Above and below, the spindle bearings of a small milling head have to be closed in, and the lower cover also keeps its bearing's outer ring in place. Each cover lies in a round recess in the iron housing, 81.4 mm across and 5 mm deep, whose floor is level with the lower bearing's face and 0.5 mm clear of the upper one's; the outer ring is 62 mm across, everything inside 54 mm belongs to the seal and the turning ring, and a 40 mm shaft passes through at 2,500 rpm. Pulling out a jammed drill can load the lower cover with 800 N, a pulley turns 3.5 mm above the upper recess, and 6,000 covers are needed a year.

One shape serves both ends: a steel ring 81 mm across and 5 mm thick that fills the recess flush. I turn it, then drill and countersink the holes in a jig.

The inner face has a recess 55 mm across and 1 mm deep. The lower cover therefore touches its bearing only on the outer ring, between 55 and 62 mm, and stays off the seal and the turning ring; the upper one does not touch its bearing at all. The 40.6 mm bore leaves 0.3 mm all round the shaft, narrow enough to keep chips out without rubbing.

Three M4 countersunk screws hold it, so nothing stands up toward the pulley. They sit on a 70 mm circle, in the iron between the bearing's seat and the recess's wall. The 800 N comes to 267 N a screw, or 267/8.8 = 30 MPa.

The part in OpenSCAD (millimetres):

```openscad
// Bearing cover.

$fn = 180;

CLEAR = 4.5;
SUNK_HEAD = 2.24;  // ISO 10642, in diameters
LID_TAP = 4;
NOSE_D = 40;
LID_D = 81;
LID_T = 5;
LID_PCD = 70;
LID_BORE = NOSE_D + 0.6;
LID_RECESS_D = 55;
eps = 0.01;

module bore(d, z0, z1) {
    translate([0, 0, z0 - eps])
        cylinder(d = d, h = z1 - z0 + 2 * eps);
}

// Hole for an ISO 10642 screw through a piece that lies on the tapped face.
module countersink(size, top) {
    depth = 0.62 * size;
    bore(CLEAR, 0, top);
    // The 90 degree cone runs on past the top face.
    translate([0, 0, top - depth])
        cylinder(r1 = size / 2, r2 = SUNK_HEAD * size / 2 + eps, h = depth + eps);
}

module bearing_cover() {
    difference() {
        cylinder(d = LID_D, h = LID_T);
        bore(LID_BORE, 0, LID_T);
        translate([0, 0, -eps])
            cylinder(d = LID_RECESS_D, h = 1 + eps);
        for (angle = [90, 210, 330])
            rotate(angle)
                translate([LID_PCD / 2, 0, 0])
                    countersink(LID_TAP, LID_T);
    }
}

bearing_cover();
```
